A blast gun sucks its grit through a pickup that lies level in the bottom of a hopper. This part holds the pickup in the hopper's sloping wall. Origin: hopper's centre line, on the pickup's axis; x outward.

- Wall: steel, 2 thick, rising outward at 41°; its inner face crosses the axis at x 90
- Pickup: a sleeve of 23.9 outside diameter, pushed in from outside until its collar of 29 stops at x 124
- It must be locked against turning and sliding, and come out for cleaning with one hand tool from below
- Grit of 0.2 mm and coarser lies over the joint and must not run out
- A hose on the pickup pulls sideways with up to 50 N at x 216
- 150 a year; the part stays in the hopper for good

The wall cuts the axis at a slant, so a hole alone would neither guide the sleeve nor seal it. I weld in a thick tube of S235, 36 outside and 24 inside, faced and bored on a lathe.

The sloping wall crosses a 36 tube over a length of 44. At 58 long, from x 66 to 124, the socket stands out of the wall all round on both sides, and its outer end is the stop for the collar.

The bore leaves 0.1 of play, half the size of the finest grain, so grit cannot run through. Over 58 of length that play lets the hose end stray only 0.05 + 0.1 x 92 / 58 = 0.2 from the axis.

The wall of 6 gives an M6 set screw six full turns. It sits underneath, 12 from the outer end and clear of the hopper's wall, where a key reaches it. Bore and thread are masked from the powder coat.

The part in CadQuery (millimetres):

```python
"""Pickup socket. Its axis is z, outward from its inner end at the brief's x 66; -Y points down."""

import cadquery as cq

BREAK = 0.5  # chamfer on turned edges
SOCKET_D = 36
SOCKET_X = 66
SOCKET_L = 58
SLEEVE_D = 24
PICKUP_SCREW_X = 112

socket = (
    cq.Workplane("XY")
    .circle(SOCKET_D / 2)
    .circle(SLEEVE_D / 2)
    .extrude(SOCKET_L)
    .edges("%CIRCLE")
    .chamfer(BREAK)
)

screw_hole = (
    cq.Workplane("XZ", origin=(0, 0, PICKUP_SCREW_X - SOCKET_X))
    .circle(6 / 2)  # M6
    .extrude(SOCKET_D)
)

result = socket.cut(screw_hole)
```
